During entry the shell round a Venus lander supports the lander's brake disc from below, and later it has to slide off without catching. The disc is 2.5 mm titanium sheet; its underside is a cone that rises from 1,148 mm above ground at radius 900 to 1,170 mm at radius 1,030. The shell's bearing tracks run outward in pairs, 40 mm to each side of eight radial lines, between radii 890 and 1,040 mm. They must be kept at least 8 mm off the sheet. At 170 g, cold, the whole disc group of about 79 kg may rest on these 16 supports. Make 32 a year.

Each support carries up to 79 × 9.81 × 170 / 16 = 8.2 kN. A blade welded on edge under the disc takes this with little weight. It is 6 mm thick and 130 mm long; its sole of nearly 120 mm presses at about 12 MPa.

The blade is 10 mm high, which keeps the shell's tracks clear of the sheet. Its ends slope in by 5 mm and the corners of the sole are rounded to 3 mm, so a departing shell finds no square end to catch on.

The upper edge follows the cone. Because the blade runs beside a radial line, not on it, that edge is worked out for the blade's inner face. I cut it by laser from titanium grade 2 plate, the disc's own metal, so the two weld together and grow alike. One shape serves both sides of a pair.

The model, in CadQuery:

```python
"""Disc skid. x runs outward from the lander's axis and z is the height above ground.

The blade is drawn centred on y = 0; it is welded on 40 mm to either side of its radial line.
"""

from math import hypot
import cadquery as cq

FIT = 0.1
DISC_R = 1050
DISC_T = 2.5
DISC_Z = 1070
DISC_FLAT_R = 430
DISC_RISE = 103
DISC_SLOPE = DISC_RISE / (DISC_R - DISC_FLAT_R)
DISC_TOP = DISC_Z + DISC_T
SKID_R = (900, 1030)
SKID_APART = 80
SKID_H = 10
SKID_T = 6


def disc_top(r):
    return DISC_TOP + max(r - DISC_FLAT_R, 0) * DISC_SLOPE


def disc_under(r):
    return disc_top(r) - DISC_T * hypot(1, DISC_SLOPE) - FIT / 2


near, far = SKID_R
sole = [(r, disc_under(r) - SKID_H) for r in (far - SKID_H / 2, near + SKID_H / 2)]
top = [(r, disc_under(hypot(r, (SKID_APART - SKID_T) / 2))) for r in SKID_R]
skid = (
    cq.Workplane("XZ")
    .polyline(top + sole)
    .close()
    .extrude(SKID_T / 2, both=True)
    .edges("|Y and (not (<X or >X))")
    .fillet(3)
)

result = skid
```
